- Upper body half of a 115 g folding quadcopter; 50,000 a year.
- Datum: floor under the rotors' centre; nose −y, z up, mm.
- Four arms: vertical hinges at x ±26.5, y ±47; roots 10 wide, tops z 31.8, bores 4.6. Open 22° fore or aft of square, they fold 110° to the waist. Each lifts 0.5 N, 35 from its hinge.
- Lower shell: seam z 26.5; hinge sockets Ø4.4, z 22.8–24.3; 1.7 screws from below.
- Detent feet, 2.2 × 4 × 5.2: 6.9 inboard, 11.4 amidships of each hinge.
- Board 28 × 58: underside z 32, screws x ±11.3, y −17 and 3.
- Canopy screws: (0, −42), (0, 30), seats z 31.3.
- Battery from the tail: 31 wide, top z 28.3, but z 39.3 aft of y 39.6; socket 10 × 3.5 passes up at y −33.5 to −30.
- Nose bezel: 24.4 wide, flange back y −54.1.
- Motor leads, two Ø0.6 from each arm: up through the deck at (±12, −40) and, outside the battery, at (±17.5, 33).
- Video cable, Ø1.2, from the board's front: down through the deck at (−7, −42).
- Camera trunnions Ø5 at y −46.2, z 12.7: hold down at x ±9.75.

Hinges, board and canopy all take their places from this piece, so I make it one ABS moulding. A 1 mm deck lies in the gap between battery and board, with bosses up to the board and pedestals for the canopy's screws.

The hinge posts hang from the shoulders, 4.4 mm at the root, and end in the lower shell's sockets. Even held at one end, 0.49 × 35 = 17 N mm stresses them by only about 2 MPa. An 8 mm collar round each post stands 0.1 mm above the arm and takes its lift. Beside it, a forked fulcrum and a heel grip the detent's foot, and a slight draft wedges it.

The arm, nose and battery openings all start at the seam, so the mould opens straight. A bulkhead ties the front shoulders, and two fingers reach down over the camera's trunnions. Two ribs ahead of the battery socket take the push when the battery goes home.

The model, in CadQuery:

```python
"""Top frame."""

import math
import cadquery as cq

WALL = 1.0
DRAFT = 2.5  # outer walls
RIB_DRAFT = 0.6
CORNER_R, ROOT_R = WALL / 2, 0.3  # inside corners between walls, and at the foot of ribs and bosses where room is short
SMALL_PILOT = 1.1
SMALL_BOSS = 3.2
LARGE_PILOT, LARGE_CLEAR, LARGE_SINK = 1.3, 1.9, 3.7  # for tapping screws 1.7
HINGE_X, HINGE_Y = 26.5, 47
ARM_SWEEP = 22
FOLD = 110
TILT_Y = -46.2
TILT_Z = 12.7
SEAM = 26.5
NOSE, TAIL = -56.4, 47.5
SPINE = [(14.2, NOSE), (16.2, -45), (18.2, -28), (18.2, 28), (17.8, TAIL)]
SHOULDER_R, SHOULDER_FLOOR = 7.8, 20
SHOULDER_LEAN, SHOULDER_SIDE = 40, 12  # its straight side
BLEND_R, BLEND_FROM, BLEND_TO = 40, -59, 152  # its hollow side
SHOULDER_TOP = {-1: (36.2, 0.10), 1: (37.3, 0.14)}  # front and rear: height at the root, fall along the body
SHOULDER_FALL = 0.035  # outward
CROWN_Y, CROWN_Z, CROWN_LONG, CROWN_CROSS = 8, 41, 310, 80
CANOPY = [(13.7, -57.4), (16.7, -45), (18.9, -29), (20.2, -10), (20.5, 8), (20.1, 25), (18.4, 39.4)]
CANOPY_WALL, CANOPY_END = 1.1, CANOPY[-1][1]
CANOPY_SCREWS = [(0, -42), (0, 30)]
DECK, DECK_TOP, DECK_FRONT = 28.5, 29.5, -48
PEDESTAL_TOP = 31.3
POST_D = 4.4
COLLAR_D = 8
POST_END = 22.8
LEAD_SLOT = (31, 35.2)  # where the rear motors' leads cross the wall of the board's bay
NOSE_WINDOW = 12.2
BEZEL_BACK = NOSE + 2.3
ARM_TOP = 31.8
ARM_HALF = 5
DETENT_Z = 26.6
DETENT_HEIGHT = 5.2
DETENT_IN, DETENT_OUT, DETENT_TAIL, DETENT_FULCRUM, FULCRUM_WIDTH = -7.95, -5.75, -13.4, -9.4, 1.25  # its foot, from the hinge
PIVOT_PLAY = 0.2
CHEEK_OUT = 13.8
TRUNNION_D = 5
PACK_HALF = 15.5
PACK_FRONT = -30
PACK_SEAM = 22.5
PACK_PLAY = 0.25
CONTACT_HALF = 5
CONTACT_PITCH = 4.4
SOCKET_LENGTH = 3.5
BOARD_Z = 32
BOARD_SCREWS = [(x, y) for x in (-11.3, 11.3) for y in (-17, 3)]
BOARD_PROPS = [(s * x, y) for s in (-1, 1) for x, y in ((7, -33), (10.6, 18.4))]  # under the cable sockets at the board's ends
tan = lambda degrees: math.tan(math.radians(degrees))
polar = lambda r, degrees: cq.Vector(r * math.cos(math.radians(degrees)), r * math.sin(math.radians(degrees)))
both_sides = lambda half: [*half, *((-x, y) for x, y in reversed(half))]


def outline(points):
    return cq.Wire.makePolygon([cq.Vector(p) for p in points], close=True)


def inset(plan, amount):
    return plan.offset2D(-amount, "intersection")[0]


def drafted(plan, z0, z1, draft=DRAFT):
    """The plan at z0, carried up or down to z1 and narrowing by the draft."""
    face = cq.Face.makeFromWires(plan)
    solid = cq.Solid.extrudeLinear(face, face.normalAt() * abs(z1 - z0), draft).clean()
    if solid.Center().z * (z1 - z0) < 0:
        solid = solid.mirror("XY")
    return cq.Workplane(obj=solid.translate(cq.Vector(0, 0, z0)))


def foot_plan(prism):
    """The outline of a prism's lowest face."""
    return prism.faces("<Z").wires().val()


def rib(x0, x1, y0, y1, z0, z1, draft=RIB_DRAFT):
    return drafted(outline([(x0, y0), (x1, y0), (x1, y1), (x0, y1)]), z0, z1, draft)


def block(x0, x1, y0, y1, z0, z1):
    return cq.Workplane(origin=(x0, y0, min(z0, z1))).box(x1 - x0, y1 - y0, abs(z1 - z0), centered=False)


def peg(x, y, d, z0, z1, draft=RIB_DRAFT):
    """A boss or core pin that is d across at z0."""
    foot, way, high = cq.Vector(x, y, z0), cq.Vector(0, 0, z1 - z0), abs(z1 - z0)
    if draft:
        return cq.Workplane(obj=cq.Solid.makeCone(d / 2, d / 2 - high * tan(draft), high, foot, way))
    return cq.Workplane(obj=cq.Solid.makeCylinder(d / 2, high, foot, way))


def rounded(shape, radius=CORNER_R):
    """With a radius round its highest face."""
    return shape.faces(">Z").edges().fillet(radius)


def rooted(shape, level, radius=CORNER_R):
    """A rib or boss with a radius round its foot, where it stands on a floor or hangs from a ceiling at that level."""
    box = shape.val().BoundingBox()
    back = level - math.copysign(WALL, box.center.z - level)
    plate = block(box.xmin - 2, box.xmax + 2, box.ymin - 2, box.ymax + 2, back, level)
    foot = cq.selectors.BoxSelector(
        (box.xmin - 1, box.ymin - 1, level - 0.01), (box.xmax + 1, box.ymax + 1, level + 0.01)
    )
    return plate.union(shape).edges(foot).fillet(radius).cut(plate)


def at_end(shape, sy):
    """A feature of the rear, or mirrored to the front."""
    return shape.mirror("XZ") if sy < 0 else shape


def pair(shape):
    return shape.mirror("YZ", union=True)


def four(shape):
    return pair(shape).union(pair(at_end(shape, -1)))


def under_crown(drop):
    """All that lies under the crowned top, lowered by drop."""
    end = polar(CROWN_CROSS - drop, 60) + cq.Vector(0, CROWN_Z - CROWN_CROSS)
    axis_z = CROWN_Z - CROWN_LONG
    return (
        cq.Workplane("XZ", origin=(0, CROWN_Y, 0))
        .moveTo(end.x, 0)
        .lineTo(end.x, end.y)
        .threePointArc((0, CROWN_Z - drop), (-end.x, end.y))
        .lineTo(-end.x, 0)
        .close()
        .revolve(32, (0, axis_z), (1, axis_z))
        .rotate((0, CROWN_Y, axis_z), (1, CROWN_Y, axis_z), -16)
    )


def canopy_plan(grow=0.0):
    side = [cq.Vector(x + grow, y) for x, y in CANOPY]
    edge = cq.Edge.makeSpline(side)
    tail, nose = (cq.Edge.makeLine(p, cq.Vector(-p.x, p.y)) for p in (side[-1], side[0]))
    return cq.Wire.assembleEdges([edge, tail, edge.mirror("YZ"), nose])


def canopy_seat(grow, drop):
    """The room of the canopy and all above it."""
    return drafted(canopy_plan(grow), SEAM, CROWN_Z + 5, 0).cut(under_crown(CANOPY_WALL + drop))


def spine_plan(wall=0.0):
    plan = outline(both_sides(SPINE))
    return inset(plan, wall) if wall else plan


def shoulder_plan(wall=0.0):
    """The rear left shoulder: a lobe round the hinge that blends into the waist."""
    hinge = cq.Vector(HINGE_X, HINGE_Y)
    rim = lambda degrees: hinge + polar(SHOULDER_R - wall, degrees)
    start = rim(SHOULDER_LEAN + 90)
    root = start - polar(SHOULDER_SIDE, SHOULDER_LEAN)
    blend = hinge + polar(SHOULDER_R + BLEND_R, BLEND_FROM)
    waist = blend + polar(BLEND_R + wall, BLEND_TO)
    return (
        cq.Workplane()
        .moveTo(root.x, root.y)
        .lineTo(start.x, start.y)
        .threePointArc(rim(SHOULDER_LEAN), rim(BLEND_FROM))
        .threePointArc(blend + polar(BLEND_R + wall, (BLEND_FROM + 180 + BLEND_TO) / 2), waist)
        .lineTo(root.x, waist.y)
        .close()
        .val()
    )


def body_plan(wall=0.0):
    lobes = four(drafted(shoulder_plan(wall), 0, 1, 0))
    return foot_plan(drafted(spine_plan(wall), 0, 1, 0).union(lobes))


def under_shoulder(sy, drop=0.0):
    """All that lies under the sloping top of a left shoulder, drawn at the rear."""
    root, fall = SHOULDER_TOP[sy]
    height = lambda x, y: root - drop - fall * (y - 28) - SHOULDER_FALL * (x - 18)
    top = outline([(x, y, height(x, y)) for x, y in ((5, 20), (40, 20), (40, 60), (5, 60))])
    return cq.Workplane(obj=cq.Solid.extrudeLinear(cq.Face.makeFromWires(top), cq.Vector(0, 0, -20)))


def shoulder(sy):
    return (
        drafted(shoulder_plan(), SEAM, CROWN_Z - 2)
        .intersect(under_shoulder(sy))
        .faces(">Z")
        .edges()
        .filter(lambda e: e.Center().x > SPINE[0][0] + 2)
        .fillet(0.7)
    )


def arm_window(z):
    """The gap in which the rear left arm swings, from the seam to z; the arm stops on the lower shell's jambs, just before it meets these."""
    half, hinge, folded = ARM_HALF + 0.07, cq.Vector(HINGE_X, HINGE_Y), ARM_SWEEP - FOLD
    open_side, shut_side = hinge + polar(half, ARM_SWEEP + 90), hinge + polar(half, folded - 90)
    far_open, far_shut = open_side + polar(30, ARM_SWEEP), shut_side + polar(30, folded)
    return drafted(outline([open_side, shut_side, far_shut, (far_open.x, far_shut.y), far_open]), SEAM, z, 1)


def stop_post(z):
    """The post behind the jamb beside the open arm, from its root at z to the seam."""
    place = cq.Vector(HINGE_X, HINGE_Y) + polar(SHOULDER_R - 1.3, ARM_SWEEP + 57)
    return peg(place.x, place.y, 3, z, SEAM).intersect(drafted(shoulder_plan(WALL / 2), SEAM, z))


def bezel_stop(root, end):
    """The left rib behind the bezel's flange, from its root to its end, where a ramp leads the flange in."""
    front, way = BEZEL_BACK + 0.02, math.copysign(1, end - root)
    ramp = (
        cq.Workplane("YZ")
        .polyline([(front - 1, end + way), (front + 0.8, end + way), (front - 1, end - 2.6 * way)])
        .close()
        .extrude(20)
    )
    return rib(NOSE_WINDOW - 1, SPINE[0][0] - 0.3, front, front + 1.15, root, end).cut(ramp)


def frame_skin():
    """The top frame as seen from above: shoulders, the board's bay and the pedestals in it."""
    skin = drafted(spine_plan(), SEAM, CROWN_Z).intersect(under_crown(CANOPY_WALL))
    for sy in (-1, 1):
        skin = skin.union(pair(at_end(shoulder(sy), sy)).cut(canopy_seat(0.15, 0)))
    bay = drafted(spine_plan(1.45), 0, 1, 0).intersect(block(-30, 30, NOSE, CANOPY_END - 1.2, 0, 1))
    room = drafted(foot_plan(bay), CROWN_Z, DECK_TOP, 0.7)
    skin = skin.cut(room.faces("<Z or >Y").edges("not >Z").fillet(CORNER_R))
    for x, y in CANOPY_SCREWS:
        skin = skin.union(rooted(peg(x, y, LARGE_SINK + 2.2, DECK, PEDESTAL_TOP, 1), DECK_TOP))
    slot = rib(PACK_HALF, 20, *LEAD_SLOT, CROWN_Z, DECK_TOP).intersect(
        cq.Workplane("XZ")
        .polyline([(0, DECK_TOP), (18.2, DECK_TOP), (18.8, CROWN_Z), (0, CROWN_Z)])
        .close()
        .extrude(-TAIL)
    )
    return skin.cut(pair(slot))  # under the canopy


def shoulder_room(sy):
    """The hollow of a left shoulder, outside the bay's wall and under the canopy's seat, rounded all round its ceiling."""
    pocket = drafted(body_plan(WALL + 0.1), SEAM, CROWN_Z - 3).intersect(at_end(under_shoulder(sy, WALL), sy))
    room = pocket.cut(drafted(spine_plan(-0.1), CROWN_Z, SEAM, 0.7)).cut(canopy_seat(1.15, WALL))

    def inboard(e):
        middle = e.positionAt(0.5)
        return e.Length() > 10 and middle.x < SPINE[2][0] + 2 and middle.z > ARM_TOP + 1.3

    return room.edges().filter(inboard).fillet(CORNER_R).intersect(rounded(pocket))


def detent_foot(play=0.0):
    """The held end of the detent, with the tooth that hooks behind its fulcrum."""
    tooth = DETENT_FULCRUM - FULCRUM_WIDTH + 0.1
    foot = outline([(DETENT_IN, DETENT_TAIL), (DETENT_OUT - 0.7, DETENT_TAIL), (DETENT_OUT, tooth), (DETENT_OUT, DETENT_FULCRUM), (DETENT_IN, DETENT_FULCRUM),
                    (DETENT_IN, tooth), (DETENT_IN - 0.4, tooth), (DETENT_IN - 0.4, tooth - 0.9), (DETENT_IN, tooth - 0.9)])
    return inset(foot, -play) if play else foot


frame = frame_skin()
# Hollow under the deck and in the shoulders
frame = frame.cut(rounded(drafted(body_plan(WALL + 0.1), SEAM, DECK)))
for sy in (-1, 1):
    frame = frame.cut(pair(shoulder_room(sy)))
    post = stop_post(CROWN_Z - 4).intersect(under_shoulder(sy, WALL * 0.8))
    frame = frame.union(pair(at_end(post, sy)))
# Openings for the arms, the nose bezel and the battery's tail
frame = frame.cut(four(arm_window(ARM_TOP + 0.2)))
frame = frame.cut(rib(-NOSE_WINDOW - 0.3, NOSE_WINDOW + 0.3, NOSE - 5, DECK_FRONT, SEAM, CROWN_Z))
frame = frame.cut(rib(-PACK_HALF - PACK_PLAY, PACK_HALF + PACK_PLAY, CANOPY_END - 0.1, TAIL + 8, SEAM, CROWN_Z))
# Ribs behind the bezel, and two walls that keep the rear motors' leads out of the battery's way
guide = PACK_HALF + PACK_PLAY
fence = rib(guide, guide + 1.1, LEAD_SLOT[0] - 2, TAIL - 1.2, DECK, SHOULDER_FLOOR + WALL + 0.2).union(
    rib(guide, guide + 1.1, TAIL - 2, TAIL, DECK, SEAM)
)
under_deck = block(0, guide + 0.5, 0, CANOPY_END - 0.1, SEAM, DECK).union(
    block(guide + 0.5, 20, 0, TAIL - 1.2, SEAM, DECK)
)
fence = fence.union(
    rooted(rib(guide, guide + 1.1, LEAD_SLOT[0] - 2, TAIL, DECK, SEAM + 1), DECK).intersect(under_deck)
)
for feature in (bezel_stop(DECK_TOP, SEAM), fence):
    frame = frame.union(pair(feature))
way_up = rib(guide + 1.1, 18.5, LEAD_SLOT[0] + 0.2, LEAD_SLOT[1] - 0.2, DECK - 1, DECK_TOP, 0)
frame = frame.cut(pair(way_up))
# Pivot posts with their thrust collars, and for each detent a forked fulcrum and a heel
hinge = (HINGE_X, HINGE_Y, 0)
collar = peg(HINGE_X, HINGE_Y, COLLAR_D, CROWN_Z - 4, ARM_TOP + PIVOT_PLAY / 2)
fulcrum = (
    rib(-11, DETENT_OUT + 1.08, DETENT_FULCRUM - FULCRUM_WIDTH, DETENT_FULCRUM, CROWN_Z - 4, DETENT_Z)
    .translate(hinge)
    .cut(drafted(spine_plan(1.3), SEAM, CROWN_Z, 0))
)
heel = (
    rib(DETENT_IN + 0.7, DETENT_OUT + 1.1, DETENT_TAIL - 1.6, DETENT_TAIL + 1.5, CROWN_Z - 4, DETENT_Z)
    .translate(hinge)
    .intersect(drafted(shoulder_plan(WALL / 2), SEAM, CROWN_Z - 3))
)
for sy in (-1, 1):
    for boss in (collar, fulcrum, heel):
        boss = at_end(boss.intersect(under_shoulder(sy, WALL / 2)), sy)
        frame = frame.union(pair(boss).cut(canopy_seat(0.6, WALL / 2)))


def on_collar(e):
    return e.geomType() == "ELLIPSE" and all(
        abs(math.hypot(abs(p.x) - HINGE_X, abs(p.y) - HINGE_Y) - COLLAR_D / 2) < 0.1 and p.z > ARM_TOP + 0.5
        for p in (e.positionAt(0), e.positionAt(0.5))
    )


frame = frame.edges().filter(on_collar).fillet(CORNER_R)
seat = drafted(detent_foot(0.02), DETENT_Z, DETENT_Z + DETENT_HEIGHT + 0.05, RIB_DRAFT).translate(hinge)  # its draft wedges the foot
frame = frame.cut(four(seat))
pivot = peg(HINGE_X, HINGE_Y, POST_D, ARM_TOP + 0.5, POST_END).edges("<Z").chamfer(0.3)
frame = frame.union(four(rooted(pivot, ARM_TOP + PIVOT_PLAY / 2, ROOT_R)))
frame = frame.cut(four(peg(HINGE_X, HINGE_Y, LARGE_PILOT + 0.06, POST_END, ARM_TOP)))
# A bulkhead that ties the front shoulders, with two fingers that hold the camera's trunnions down
y0, y1, half = DECK_FRONT + 0.2, DECK_FRONT + 1.6, CHEEK_OUT + 1.4
bulkhead = rooted(rib(-half, half, y0, y1, DECK, SEAM - 4), DECK)
frame = frame.union(
    bulkhead.intersect(
        block(-half, half, y0, y1 + 1, SEAM, DECK).union(
            rib(-CHEEK_OUT, CHEEK_OUT, y0 - 1, y1 + 1, SEAM, SHOULDER_FLOOR)
        )
    )
)
for x in (-9.75, 9.75):
    frame = frame.union(rib(x - 0.62, x + 0.62, TILT_Y - 1.4, TILT_Y + 1.4, DECK, TILT_Z + TRUNNION_D / 2 + 0.2))
# Bosses for the flight board and the canopy, and two ribs ahead of the battery socket that take the push on the battery
for x, y in BOARD_SCREWS:
    frame = frame.union(rooted(peg(x, y, SMALL_BOSS + 0.2, DECK_TOP, BOARD_Z), DECK_TOP))
    frame = frame.cut(peg(x, y, SMALL_PILOT, DECK, BOARD_Z, 0))
for x, y in BOARD_PROPS:
    frame = frame.union(rooted(peg(x, y, 2, DECK_TOP, BOARD_Z - 0.1), DECK_TOP))
ahead = PACK_FRONT - SOCKET_LENGTH - 0.05
for x in (1 - CONTACT_HALF, CONTACT_HALF - 1):
    frame = frame.union(rib(x - 0.55, x + 0.55, ahead - 3, ahead, DECK, PACK_SEAM + 0.5))
for x, y in CANOPY_SCREWS:
    frame = frame.cut(peg(x, y, LARGE_SINK, DECK, PEDESTAL_TOP - WALL))
    frame = frame.cut(peg(x, y, LARGE_CLEAR, DECK, PEDESTAL_TOP, 0))


# Ways for the leads, the battery socket's window and air holes
def openings(points, length, width, radius=0.0):
    holes = (
        cq.Workplane(origin=(0, 0, DECK))
        .pushPoints(points)
        .box(length, width, DECK_TOP - DECK, centered=(True, True, False))
    )
    return holes.edges("|Z").fillet(radius) if radius else holes


frame = (
    frame.cut(openings([(-9, -40), (9, -40)], 10, 6.6, 1))
    .cut(openings([(0, PACK_FRONT - SOCKET_LENGTH / 2)], 2 * CONTACT_HALF + 0.2, SOCKET_LENGTH + 0.1))
    .cut(openings([(0, PACK_FRONT + 1.5)], CONTACT_PITCH + 2, 6, 0.5))
    .cut(openings([(0, -14), (0, 0)], 15, 11, 2))
)

result = frame
```
